A drone's tail boom, a 20 mm tube, slides into a socket tube of 22.23 mm outside diameter and 1 mm wall. The socket is glued into the fuselage. A thumb screw from above locks the boom, and your part gives that screw its thread.

Measured from the boom's axis: the screw is M5, 30 mm long, with a dog point of 3.5 x 3 mm. When tight, its tip is at 7 mm and its shoulder bears on the boom at 10 mm. The socket already has a 5.2 mm hole. The fuselage skin is about 37 mm above the axis, and the foam round the socket can be cut to suit.

Fingers give about 0.3 N m, hence 300 N of push. That force must not load the socket's glue joint. The screw is undone at every outing. We build 3,000 aircraft a year.

If the thread sat in the fuselage, 300 N of push would press the socket out of its glue. So the part is a ring right round the socket with a post on top: the screw pushes the boom down, the ring pulls up from below, and the force closes on the tubes.

It is moulded in glass-filled nylon. The ring is 14 mm long and 26.2 mm outside, about 2 mm thick. Its two flanks carry 300 / (2 x 26) = 5.8 MPa of plain pull. The post also bends the ring. Hanging free, and pulled at one point above and one below, it would take most at the bottom: 0.318 x 300 x 12.1 = 1,154 N mm on 14 x 1.87² / 6 = 8.2 mm³, which is 141 MPa, and moist nylon with 30% glass breaks at about 110 MPa. But the socket inside keeps the flanks from drawing in. That leaves 0.151 x 300 x 12.1 = 548 N mm at the bottom, which is 67 MPa, or about 72 MPa with the pull. The socket also spreads the load over the bottom, so the true stress is lower and the ring holds. The bore is 22.29 mm in the middle and opens to 22.43 mm at both mouths, as draft from a parting across the ring.

The post narrows from 10.6 mm at the ring to 10 mm and ends at 36 mm, about level with the skin and 1 mm under the screw's head. Nylon threads would wear out, so the top 6 mm take a knurled M5 insert, pressed in hot. The screw pushes this insert outward, and only its knurl holds it; that grip is to be tested. Below it the bore clears the screw.

The part in build123d (millimetres):

```python
"""Lock collar. A ring round the socket, so the screw's force closes on the tube and not on the glue."""

from build123d import *

SIDES = (1, -1)  # toward the ring's two mouths, along the tube
SOCKET_D = 22.23
LOCK_Z = 36
LOCK_L = 14
LOCK_POST = 10
LOCK_RING = 26.2
LOCK_INSERT = 6
LOCK_D = 5


def pin(d, start, end, end_d=None):
    """A cylinder or cone between two points."""
    way = Vector(end) - Vector(start)
    plane = Plane(start, z_dir=way)
    return Solid.make_cylinder(d / 2, way.length, plane) if end_d is None else Solid.make_cone(d / 2, end_d / 2, way.length, plane)


def lock_bore():
    seat = LOCK_Z - LOCK_INSERT
    return pin(LOCK_D + 0.2, (0, 0, 9), (0, 0, seat), LOCK_D + 0.6) + pin(LOCK_D + 1, (0, 0, seat), (0, 0, LOCK_Z + 20))  # for an M5 insert


outside, inside, end = LOCK_RING / 2, SOCKET_D / 2 + 0.03, LOCK_L / 2
with BuildPart() as collar:
    with BuildSketch():
        Polygon((outside - 0.1, -end), (outside, 0), (outside - 0.1, end), (0, end), (0, -end), align=None)
    revolve(axis=Axis.Y)
    add(pin(LOCK_POST + 0.8, (0, 0, 5), (0, 0, LOCK_Z), LOCK_POST))
    for side in SIDES:
        add(pin(2 * inside, (0, 0, 0), (0, side * end, 0), 2 * inside + 0.14), mode=Mode.SUBTRACT)
    add(lock_bore(), mode=Mode.SUBTRACT)

result = collar.part
```
